This is the floor of a mower's mesh grass bin, with whatever keeps the clippings in at the front, where a spinning brush throws them over. Two 6 mm wire frames, 334 mm apart, carry it. Take as datum the point where a wire's axis bends up at the front, and measure along the floor, which slopes 11 degrees up to the rear. The wires run back 112 mm from there. At the front they rise to a point 2 mm ahead and 66 above, then to one 35 ahead and 122 above. Bought clips hold the wires, each with an M4 screw 10 mm inboard, 32 and 82 mm behind the datum. The brush is 190 mm across and 340 wide, its axis 107 ahead and 29 above. The load is 2 kg of wet grass, which must slide out forward when the bin is tipped by 90 degrees. 50,000 a year.

The front wall has two jobs: it stops clippings from rolling back into the brush, and it becomes the chute when the bin is tipped. So it is a ramp that follows the wires: nearly upright for 70 mm, then leaning forward over the brush to a lip 118 mm above the floor's underside. It stays at least 3 mm from the bristles. Tipped, that first part slopes only 13 degrees, so wet grass may stick: to be tested.

Floor and ramp are one moulding in glass-filled polypropylene, which wet grass doesn't swell and which is stiff enough for 2 kg on a 2.5 mm wall. The floor is 352 by 148 mm with an edge 6 mm high all round. Seven low ribs run fore and aft, the way the grass slides, so they don't catch it. They stiffen the floor only in that direction; from wire to wire, where it spans furthest, the ramp and the rear edge do.

The wires lie on the floor inside the edge. Four 4.5 mm holes take the clips' screws from below.

CAD program (CadQuery, mm):

```python
"""Bin floor.

y runs to the rear along the floor, z up from its underside; the origin is at the middle of its front edge.
The brief's datum, where a wire's axis bends up, lies at y = 8, z = 5.5.
"""

import math
import cadquery as cq

WALL = 2.5                        # floor, edge and ramp
CLEAR = {2.2: 2.6, 2.9: 3.3, 3.5: 4, 4.2: 4.8, 3: 3.4, 4: 4.5, 5: 5.5, 6: 6.6}
OUTER_X = 176
FRAME_X = 167
CLIP_REACH = 10
FLOOR_CLIPS = (40, 90)
RAMP = [(0, 0), (-2, 70), (-30, 118)]     # y, z in the floor's frame: its front wall, over which the brush throws
FLOOR_LENGTH = 148
EDGE_HEIGHT = 6
EDGE_DRAFT = 3


def outline(z, wall=0):
    """The floor's rounded plan at height z, moved inward by wall and by the edge's draft."""
    inset = wall + (EDGE_HEIGHT - z) * math.tan(math.radians(EDGE_DRAFT))
    x, front, rear = OUTER_X - inset, inset, FLOOR_LENGTH - inset
    r, s = max(3 - inset, 0.4), max(10 - inset, 0.4)      # front and rear corners
    return (
        cq.Workplane("XY", origin=(0, 0, z))
        .moveTo(-x + r, front)
        .lineTo(x - r, front)
        .tangentArcPoint((r, r))
        .lineTo(x, rear - s)
        .tangentArcPoint((-s, s))
        .lineTo(-x + s, rear)
        .tangentArcPoint((-s, -s))
        .lineTo(-x, front + r)
        .tangentArcPoint((r, -r))
        .close()
        .val()
    )


def make_bin_floor():
    tray = cq.Workplane(obj=cq.Solid.makeLoft([outline(0), outline(EDGE_HEIGHT)], True))
    pocket = cq.Workplane(obj=cq.Solid.makeLoft([outline(WALL, WALL), outline(EDGE_HEIGHT + 1, WALL)], True))

    (_, foot), knee, (lip, top) = RAMP
    rear_knee = (knee[0] + WALL, knee[1] + 0.7)
    ramp = (
        cq.Workplane("YZ")
        .polyline([(0, foot + 1), knee, (lip, top), (lip + 2.9, top), rear_knee, (WALL + 0.3, foot + 1)])
        .close()
        .extrude(FRAME_X + 4, both=True)
        .edges(cq.selectors.NearestToPointSelector((0, *knee)))
        .fillet(20)
        .edges(cq.selectors.NearestToPointSelector((0, *rear_knee)))
        .fillet(22.5)
    )

    ribs = (
        cq.Workplane("XY", origin=(0, 58, 2))
        .rarray(40, 1, 7, 1)
        .rect(1.8, 112)
        .extrude(3.5, taper=0.6)
    )

    clip_holes = (
        cq.Workplane("XY", origin=(0, 0, -1))
        .pushPoints([(side * (FRAME_X - CLIP_REACH), v) for side in (1, -1) for v in FLOOR_CLIPS])
        .circle(CLEAR[4] / 2)
        .extrude(5)
    )

    return tray.cut(pocket).union(ramp).union(ribs).cut(clip_holes)


result = make_bin_floor()
```
